Air trapped at the end of a pneumatic cylinder's stroke escapes through a small bypass in the end cap, and this part sets how fast. Its stepped hole runs down from the cap's top face: 6 mm bore to a depth of 6.5 mm, M4 thread to 12.3 mm, a 3.3 mm chamber to 15 mm, then a 1.8 mm outlet whose edge lies 15.4 mm deep, while the air enters the chamber from the side through a 2 mm hole centred 13 mm deep. A fitter must be able to go from shut to fully open in about two turns from above, with nothing leaking out at up to 8 bar; 200 a year.

Two turns of M4 are 1.4 mm of travel, and that sets the needle. Its point widens from 1.0 to 2.4 mm over 2.5 mm, so it fills the 1.8 mm outlet 1.43 mm from the tip. Behind the point the stem stays 2.4 mm thick past the side inlet, leaving 4 mm² around it, more than the outlet's 2.5 mm².

I turn it from C360 brass bar, which cuts cleanly and runs well in an aluminium thread. A 3 mm relief ends the thread below the head.

The 5.8 mm head carries an O-ring of 1 mm cord in a groove of 4.4 mm root. In the 6 mm bore that leaves 0.8 mm, a squeeze of 20 %. Air pushes the screw out with only 23 N at 8 bar. But the thread alone doesn't keep it in: six or seven turns from shut it comes free, and under pressure it flies at the fitter. So the head ends 14.8 mm from the tip, and at two turns open it still lies 0.65 mm below the cap's face; 1.2 mm longer, it would stand 0.55 mm proud and leave no room for a stop. I ask the end caps' designer to have the bore's rim staked over the head while the screw is shut: 0.5 mm deep, at three points, none of them in the 1.5 mm wall toward the barrel. Screw and O-ring then stay in the cap for good. The O-ring's groove sits low enough to leave 0.65 mm of brass under the screwdriver's slot.

The head starts 11 mm from the tip, so the needle shuts while the head is still 0.6 mm off its floor. A 1.2 mm slot takes the screwdriver.

The part in build123d (millimetres):

```python
"""Cushion screw, point down: z runs up from its tip, not down from the cap's top face."""

from typing import NamedTuple
from build123d import *

SIDES = {"+X": (1, 0, 0), "-X": (-1, 0, 0), "+Y": (0, 1, 0), "-Y": (0, -1, 0), "+Z": (0, 0, 1), "-Z": (0, 0, -1)}
FAR = 150  # a cut that reaches so far runs out of its piece
ACROSS = (-FAR, FAR)


class Pocket(NamedTuple):
    """A pocket with corner radius r, cut from one side; without r, a step or a slot that runs through. Foot is the radius round its floor."""

    name: str
    side: str
    x: tuple
    y: tuple
    z: tuple
    r: float = 0
    foot: float = 0


def span(width, middle=0):
    return middle - width / 2, middle + width / 2


RING_GROOVE = {1: 1.3, 1.5: 2, 2: 2.5}  # groove widths for O-ring cords
NEEDLE_L = 14.8  # short enough for the cap's rim to be staked over the head
NEEDLE_THREAD = 5.6
NEEDLE_HEAD = 11
NEEDLE_RING = 12.3
NEEDLE_PROFILE = [(0.5, 0), (1.2, 2.5), (1.2, NEEDLE_THREAD), (1.5, NEEDLE_THREAD), (2, NEEDLE_THREAD + 0.5), (2, NEEDLE_HEAD), (2.9, NEEDLE_HEAD), (2.9, NEEDLE_L)]
NEEDLE_GROOVES = [(3, (NEEDLE_HEAD - 1.3, NEEDLE_HEAD)), (4.4, span(RING_GROOVE[1], NEEDLE_RING))]
NEEDLE_SLOT = Pocket("screwdriver slot", "+Z", ACROSS, span(1.2), (NEEDLE_L - 1.2, FAR))


def spun(profile, bore=0, mode=Mode.ADD):
    """Revolves an outer profile of (radius, z) about z."""
    with BuildSketch(Plane.XZ) as section:
        Polygon((bore / 2, profile[0][1]), *profile, (bore / 2, profile[-1][1]), align=None)
    revolve(section.sketch, Axis.Z, mode=mode)


def groove(root, z, axis=Axis.Z):
    with BuildSketch(Plane.XZ if axis == Axis.Z else Plane.YX) as section:
        with Locations((root / 2, sum(z) / 2)):
            Rectangle(5, abs(z[1] - z[0]), align=(Align.MIN, Align.CENTER))
    revolve(section.sketch, axis, mode=Mode.SUBTRACT)


def mill(*pockets):
    for pocket in pockets:
        k = "XYZ".index(pocket.side[1])
        deep, wide, high = (pocket[2 + (k + i) % 3] for i in range(3))
        w, h = wide[1] - wide[0], high[1] - high[0]
        with BuildSketch((Plane.YZ, Plane.ZX, Plane.XY)[k].offset(deep[0])) as outline:
            with Locations((sum(wide) / 2, sum(high) / 2)):
                if not pocket.r:
                    Rectangle(w, h)
                elif min(w, h) - 2 * pocket.r < 1e-6:
                    SlotOverall(max(w, h), min(w, h), rotation=90 * (h > w))
                else:
                    RectangleRounded(w, h, pocket.r)
        room = extrude(outline.sketch, deep[1] - deep[0], mode=Mode.PRIVATE)
        if pocket.foot:
            room = room.solid().fillet(pocket.foot, room.edges().group_by(Axis((0, 0, 0), SIDES[pocket.side]))[0])
        add(room, mode=Mode.SUBTRACT)


with BuildPart() as part:
    spun(NEEDLE_PROFILE)
    for root, z in NEEDLE_GROOVES:
        groove(root, z)
    mill(NEEDLE_SLOT)

result = part.part
```
